Depths below run backward from the inner face of the front plate. This shaft winds a clock's mainspring: the key turns it once a week, and a ratchet then holds it still.

It runs in a 3 mm hole in the front plate (depth -2 to 0) and a 4 mm hole in the back plate (27.5 to 29.5). Between them a spring drum turns on it, from 3.7 to 21.0, with 1.2 mm end walls and 4.5 mm bores. The spring is 0.3 mm thick. Its inner eye sits on a hook at depth 12.35 with a 1.9 mm shank, riveted right through the shaft; the rivet head must lie below the first coil.

Behind the back plate comes a 2 mm thick ratchet with a 3.05 mm square hole, to be kept from sliding off. The key has a 3 mm square socket, 8 mm deep. A glass door closes at 41. Torque 0.37 N m; 300 a year.

The shaft takes the full winding torque through a 3 mm square, so it is 42CrMo4, turned, milled and hardened, with ground journals.

The core is 7.5 mm across, 25 times the strip's thickness, so the inner coil is not bent too sharply. It is 14.8 mm long, 0.1 mm less than the drum's inside. A 2 mm hole crosses it for the hook, with a 3.1 mm countersink that sinks the rivet 0.25 mm below the surface.

Journals of 4.45 mm carry the drum. The ends are 2.95 and 3.95 mm, and their shoulders leave 0.2 mm of end play between the plates.

The square starts just inside the back plate's rear face and ends at 39, 2 mm short of the door. A 1 mm hole behind the ratchet takes a retaining pin and leaves 6.4 mm for the key. In the solid square the torque makes 370 / (0.208 x 27) = 66 MPa; beside the hole the average shear is about 62 MPa.

The model, in CadQuery:

```python
"""Time arbor."""

import math

import cadquery as cq

PLAY = 0.05
SHAKE = 0.1
PIN_D = 1
GAP = 27.5
PLATE_T = 2
BACK = GAP + PLATE_T
WINDING_SQUARE = 3
SQUARE_END = 39
TIME_DRUM = (33.5, 17.3, 3, 3.7)
DRUM_END = 1.2
CORE_D = 7.5
JOURNAL = 4.5
BARREL_PIVOTS = (3, 4)  # holes in the front and back plate
HOOK_D, HOOK_RIVET, HOOK_SUNK = 2, 2.6, 0.25  # riveted through the arbor; the rivet lies under the first coil
RATCHET_T = 2
RATCHET_PIN_AT = BACK + RATCHET_T + SHAKE + PIN_D / 2


def steps(start, *lengths):
    """A stepped shaft that begins at start: (diameter, where it ends), ..."""
    points = [(0, start)]
    z = start
    for d, end in lengths:
        points += [(d / 2, z), (d / 2, end)]
        z = end
    points.append((0, z))
    return cq.Workplane("XZ").polyline(points).close().revolve(360, (0, 0, 0), (0, 1, 0))


def square(size, z0, z1=SQUARE_END):
    """The waste around four flats on the end of an arbor."""
    return (
        cq.Workplane("XY", origin=(0, 0, z0))
        .circle(size)
        .polygon(4, size * math.sqrt(2))
        .extrude(z1 - z0)
    )


_, length, _, front = TIME_DRUM

arbor = steps(
    -PLATE_T,
    (BARREL_PIVOTS[0] - PLAY, SHAKE),
    (JOURNAL - PLAY, front + DRUM_END + PLAY),
    (CORE_D, front + length - DRUM_END - PLAY),
    (JOURNAL - PLAY, GAP - SHAKE),
    (BARREL_PIVOTS[1] - PLAY, SQUARE_END),
).cut(square(WINDING_SQUARE, BACK - SHAKE))

hook_plane = cq.Plane(
    origin=(-CORE_D / 2, 0, front + length / 2), xDir=(0, 1, 0), normal=(-1, 0, 0)
)
arbor = (
    arbor.copyWorkplane(cq.Workplane(hook_plane))
    .pushPoints([(0, 0)])
    .cskHole(HOOK_D, HOOK_RIVET + 2 * HOOK_SUNK, 90)
)

pin_plane = cq.Plane(origin=(0, 0, RATCHET_PIN_AT), xDir=(0, 0, 1), normal=(1, -1, 0))
pin_hole = cq.Workplane(pin_plane).circle(PIN_D / 2).extrude(CORE_D / 2, both=True)

result = arbor.cut(pin_hole)
```
